Please close the nut pocket in the hub of a pedal crank, to keep out dust, fluff from bedding and disinfectant. The hub's flat outer face is about 31 mm across. The pocket's mouth is 22.5 mm in diameter, with a groove of 23.7 mm diameter from 1.4 to 3 mm below the face. The shaft's stud ends 5 mm below the face. A thread for a crank puller starts just under the groove and must stay clear.

A leg support passes the hub closely, and to keep the 25 mm finger gap nothing may stand more than 2 mm proud. Technicians take the cover off and refit it whenever they pull a crank. It carries no load. We need 4,800 a year.

Repeated removal calls for a snap fit in a soft material, so the cap is moulded in TPE. Its skirt is 22.8 mm across and carries a bead of 23.3 mm. The bead is squeezed by 0.4 mm a side as it passes the 22.5 mm mouth, then opens into the groove with 0.2 mm to spare.

The skirt ends 3 mm below the face, so it clears the stud by 2 mm and stays out of the puller's thread. A thin rim, 25.4 mm across, lies on the hub's face and covers the joint.

The skirt's size above the bead is set by the disinfectant. A loose skirt of 22.4 mm stops only dust and fluff: it has 0.05 mm of play a side in the mouth, the bead does not touch the groove's wall, and the rim can lift about 0.14 mm before the bead catches. At 22.8 mm the mouth squeezes the skirt by 0.15 mm a side all round, which closes the joint. Even if the bead is drawn in by as much, it still reaches 0.25 mm a side behind the mouth's edge.

The highest point, a ring round a central dimple, stands 1.8 mm proud, within the 2 mm allowed. The squeeze may bow the soft face outward a little, so the first caps are measured in a crank; if the ring passes 2 mm there, it comes down by as much. The middle is 1.2 mm thick.

The model, in OpenSCAD:

```openscad
// Crank cap. A shallow dust cap; its bead snaps into the groove of the nut's pocket.

$fn = 96;

CAP_MOUTH = 22.5;
CAP_FACE = [[0, 0.6], [2, 0.6], [2.3, 1.8], [5, 1.7], [5.2, 1.1], [6.3, 1.1], [6.5, 1.6]];  // radius, height: a dimple within a ring

r = CAP_MOUTH / 2 - 0.05;
bead = CAP_MOUTH / 2 + 0.4;
skirt = CAP_MOUTH / 2 + 0.15;  // above the bead; the mouth squeezes it, to keep out disinfectant

// A solid about z, from corners [radius, z].
module turned(profile) {
    rotate_extrude() polygon(profile);
}

module cap() {
    turned(concat(CAP_FACE, [
        [r - 2, 1.5], [r + 1.4, 0.9], [r + 1.5, 0],
        [skirt, 0], [skirt, -1.5], [bead, -1.9], [bead, -2.1],
        [r - 0.2, -3], [r - 1.3, -3], [r - 1.5, -0.2], [0, -0.6]
    ]));
}

cap();
```
